Between the lower and upper body of a mobile robot is an open slot, 39 mm high, through which a laser scanner looks out over 270 degrees; this part screens off the cables and posts in the blind sector behind it. Measured from the robot's middle, with y to the rear, the scanner's axis is at y = -305 and its housing ends at y = -265.5. The screen must enclose 24 mm posts at (±164, -66) and (±164, 290), the 22 mm heads of four lift guides at (±110, -165) and (±110, 95), and cable openings that reach x = ±212 and y = 306, with front corners at (±140, -158) rounded to 10 mm, and stay clear of antennas that begin at y = 320. It stands on a 2 mm aluminium floor, and the plate above is carried by the posts. We need 400 a year.

The scanner's field ends on two lines that run back at 45 degrees from its axis. The screen follows them: a narrow nose at y = -262, then two slanted walls that stay 4 mm behind the lines, then straight sides at x = ±215 and a rear wall at y = 314. That encloses posts, guides and cable openings, and leaves 6 mm to the antennas.

It is a strip of 2 mm 5052, which bends well and welds to the aluminium floor. Its six corners are rolled to a 30 mm outside radius, and the strip is welded shut at the rear, out of the scanner's sight. Black paint keeps reflections down.

The strip is 38.5 mm high, so 0.5 mm stays open under the upper plate. The posts carry the load, and the screen none.

The model, in build123d:

```python
"""Waist."""

import math
from build123d import *

SLOT_Z = 164
FLOOR_T = 2
WAIST_NOSE, WAIST_NOSE_Y, WAIST_X, WAIST_END, WAIST_R = 37, -262, 215, 314, 30  # clears the scanner's 270 degrees
CARRIER_Z = 203
WAIST_H = CARRIER_Z - SLOT_Z - 0.5


def waist_plan(inset, mode=Mode.ADD):
    slant = inset * math.tan(math.pi / 8)
    left = [(WAIST_NOSE - slant, WAIST_NOSE_Y + inset), (WAIST_X - inset, WAIST_NOSE_Y + WAIST_X - WAIST_NOSE + slant), (WAIST_X - inset, WAIST_END - inset)]
    plan = Face(Wire.make_polygon(left + [(-x, y) for x, y in reversed(left)]))
    add(plan.fillet_2d(WAIST_R - inset, plan.vertices()), mode=mode)


with BuildPart() as waist:
    with BuildSketch():
        waist_plan(0)
        waist_plan(FLOOR_T, Mode.SUBTRACT)
    extrude(amount=WAIST_H)

result = waist.part
```
